The last length of an air actuator that curls and straightens a digit from above. Positions run along its axis toward the fingertip, from the middle of the clip where it joins the length behind.

- Joint: a conical socket in that length, 11 mm wide at its rim (2.5 mm) and 10.3 mm at −1.35 mm, then a 45° bevel to 8.6 mm at its floor (−2.2 mm). It must be airtight.
- A second clip at 13 mm, 6 mm long, with a 12 mm bore and a 10.2 mm side mouth.
- Fingertip cap: rear wall from 25 to 26.8 mm, with a 6.8 mm seat behind 5.6 mm lips; then a room 5.9 mm long and 13 mm wide. It takes push and pull.
- Air: −70 to +120 kPa, 150 kPa at worst. At least 13 N of push at 120 kPa when straight.
- It lengthens by up to 26 mm, 100,000 times.
- Room across: 20 mm.
- 100,000 a year.

A plain tube can't lengthen by 26 mm at this pressure, so the wall is folded. Eight folds, four on each side of the second clip, open by 3.3 mm each. Crests of 16.5 mm and roots of 9 mm give 114 mm² at mid-wall, so 120 kPa pushes with 13.7 N.

I mould it in high-tear liquid silicone of 80 Shore A. Flanks are 0.5 mm thick to flex, crests 0.9 mm to resist swelling, and both turns are round to spread the strain. The folds are moulded packed at 1.8 mm pitch, so vacuum brings them back to rest. A core split into leaves comes out through the open end.

The land under the clip is 12.2 mm with a 2.1 mm wall, so it snaps in and stays round. At the tip, a 7 mm neck passes the lips and ends in a closed button, 11 mm wide and 5.8 mm long, which bears on both cap walls. The conical spigot, 9.3 to 10 mm, leaves 0.5 mm all round for silicone adhesive.

CAD program (build123d, mm):

```python
"""Tip bellows."""

import math
from build123d import *

CREST_D = 16.5
ROOT_D = 9
FLANK_WALL, CREST_WALL = 0.5, 0.9  # crests and roots are half rounds, inside and out
BORE = ROOT_D - 2 * FLANK_WALL  # of roots and lands
FOLD, FOLD_GAP = 1.8, 0.4  # the pitch, and the groove between two folds; they are moulded as they lie packed
FOLDS = 4
LAND_D = 12.2
LAP, SPIGOT_D = 4.7, (9.3, 10)  # one length's end in the last land of the length behind it: its depth, and its cone at tip and root
BOND = 0.5  # the room for adhesive all round that cone
LAP_SEAT = 0.3  # the spigot's end face; the bevel round it centres the spigot in the socket's floor, and keeps the adhesive out of the bore
NECK_D = 7
NECK_BORE = 4
NECK_FREE = 1.9  # between the folds and the holder or cap
NECK_BARE = 1.2  # of that, before the cone that carries the thrust
COLLAR_D, COLLAR_T = 11, 5.5  # the collar in the holder; the button in the cap has the same diameter
END_PLAY = 0.1  # of collar and button between their two walls
PITCH = 13
GROUP_L = FOLDS * FOLD
FIRST_GROUP = NECK_FREE + GROUP_L / 2  # from the holder's front
HOOD_END = 1.8
CAP_L = 9.5
NIPPLE_D, NIPPLE_CREST = 4.8, 5.4  # in the collar's bore
NIPPLE_TIGHT = NIPPLE_D - NECK_BORE  # it stretches the bore by 20%, and the thick collar grips all round with 0.7 MPa
NIPPLE_SHANK, NIPPLE_NOSE = 2.6, 2.2  # their lengths
NIPPLE_Y = -HOOD_END - COLLAR_T  # the flange's front, from the holder's front
GROUPS = {"Index": 7, "Middle": 7, "Ring": 7, "Little": 5, "Thumb": 6}


def rounded_path(spots, radii, closed=False):
    """Straight runs through the spots, with an arc of the given radius in each corner."""
    edges, ends = [], []
    for k, (b, radius) in enumerate(zip(spots, radii)):
        if not radius:
            ends.append((b, None, b))
            continue
        back, on = (spots[k - 1] - b).normalized(), (spots[(k + 1) % len(spots)] - b).normalized()
        half = math.radians(back.get_angle(on)) / 2
        ends.append((b + back * (radius / math.tan(half)), b + (back + on).normalized() * (radius / math.sin(half) - radius), b + on * (radius / math.tan(half))))
    for k, (start, middle, end) in enumerate(ends):
        if middle is not None:
            edges.append(Edge.make_three_point_arc(start, middle, end))
        onward = ends[(k + 1) % len(ends)][0]
        if (closed or k + 1 < len(ends)) and (onward - end).length > 1e-6:
            edges.append(Edge.make_line(end, onward))
    return Wire(edges)


LAND_END = (PITCH - GROUP_L - FOLD_GAP) / 2  # from the clip's middle
LAP_END = LAND_END - 0.2  # a socket's rim


def lap_line(middle, gap):
    """Corners (radius, y, round) from the bore over the seat to the foot of a lap's cone: the spigot's if gap is 0, the socket's if it is the bond line."""
    floor, seat_r, cone_r = middle + LAP_END - LAP, BORE / 2 + LAP_SEAT, SPIGOT_D[0] / 2 + gap
    return [(BORE / 2, floor, 0), (seat_r, floor, 0), (cone_r, floor + cone_r - seat_r, 0)]


def fold_line(middle, skin):
    """Corners (radius, y, round) of the wall over a fold group: its outside if skin is 0, its inside if skin is 1."""
    line = []
    for k in range(-FOLDS, FOLDS + 1):
        if k % 2:
            radius, turn = CREST_D / 2 - skin * CREST_WALL, (FOLD - FOLD_GAP) / 2 - skin * FLANK_WALL
        else:
            radius, turn = ROOT_D / 2 - skin * FLANK_WALL, FOLD_GAP / 2 + skin * FLANK_WALL
        line += [(radius, middle + k * FOLD / 2 + side * turn, turn) for side in (-1, 1)]
    return line


def group_lines(middle, behind, ahead):
    """The outer and the inner line of a fold group, between what lies behind and ahead of it: a neck, a land or a spigot of this diameter."""
    outer, inner = fold_line(middle, 0), fold_line(middle, 1)[1:-1]
    for outside, side, end in ((behind, -1, 0), (ahead, 1, -1)):
        groove = slice(0, 2) if side < 0 else slice(-2, None)
        if outside == NECK_D:  # the last flank is a cone, which thickens toward the neck
            outer[groove], inner[end] = [(NECK_D / 2, middle + side * (FIRST_GROUP - NECK_BARE), 0.6)], (NECK_BORE / 2, *inner[end][1:])
        else:
            outer[groove] = (outer[groove][::side] + [(outside / 2, outer[end][1], 0.25)])[::side]
    return outer, inner


def bellows_lines(groups, first=False, last=False):
    """A length from its neck at the holder, or from its spigot under a clip, to its socket or its closed button."""
    ends = [NECK_D if first else SPIGOT_D[1]] + [LAND_D] * (groups - 1) + [NECK_D if last else LAND_D]
    start, stem, collar = (FIRST_GROUP if first else PITCH / 2), NECK_D / 2, COLLAR_D / 2
    if first:  # the collar lies between the holder's front wall and the nipple's flange; its bore has a lead-in
        outer = [(collar, NIPPLE_Y, 0.8), (collar, -HOOD_END, 0.8), (stem, -HOOD_END, 0.2)]
        bore, groove, crest = NECK_BORE / 2, (NIPPLE_CREST - NIPPLE_TIGHT) / 2, NIPPLE_Y + NIPPLE_SHANK
        inner = [(bore + 0.4, NIPPLE_Y, 0), (bore, NIPPLE_Y + 0.4, 0), (bore, crest - 0.3, 0), (groove, crest, 0), (groove, crest + 0.2, 0), (bore, crest + NIPPLE_NOSE / 2, 0)]
    else:
        tip, *outer = lap_line(0, 0)
        inner = [tip]
    for k in range(groups):
        lines = group_lines(start + k * PITCH, ends[k], ends[k + 1])
        outer, inner = outer + lines[0], inner + lines[1]
    middle = start + (groups - 1) * PITCH
    if last:  # the button fills the cap from its rear wall to its front wall
        rear, front, wall = middle + FIRST_GROUP + HOOD_END, middle + FIRST_GROUP + CAP_L - HOOD_END - END_PLAY, (NECK_D - NECK_BORE) / 2
        outer += [(stem, rear, 0.2), (collar, rear, 1), (collar, front, 1.5), (0, front, 0)]
        inner += [(NECK_BORE / 2, front - wall, 1), (0, front - wall, 0)]
    else:
        rim = middle + PITCH / 2 + LAP_END
        outer += [(LAND_D / 2, rim, 0)]
        inner += lap_line(middle + PITCH / 2, BOND) + [(SPIGOT_D[1] / 2 + BOND, rim, 0)]
    return outer, inner


def revolved(outer, inner):
    """The solid between two lines of corners (radius, y, round) about y."""
    corners = outer + inner[::-1]
    with BuildPart() as piece:
        with BuildSketch():
            add(Face(rounded_path([Vector(r, y) for r, y, _ in corners], [turn for *_, turn in corners], closed=True)))
        revolve(axis=Axis.Y)
    return piece.part


END_GROUPS = 2  # in the root length, and in the tip length
BELLOWS = {
    "root": bellows_lines(END_GROUPS, first=True),
    "tip": bellows_lines(END_GROUPS, last=True),
    **{d: bellows_lines(GROUPS[d] - 2 * END_GROUPS) for d in ("Middle", "Little", "Thumb")},
}

result = revolved(*BELLOWS['tip'])
```
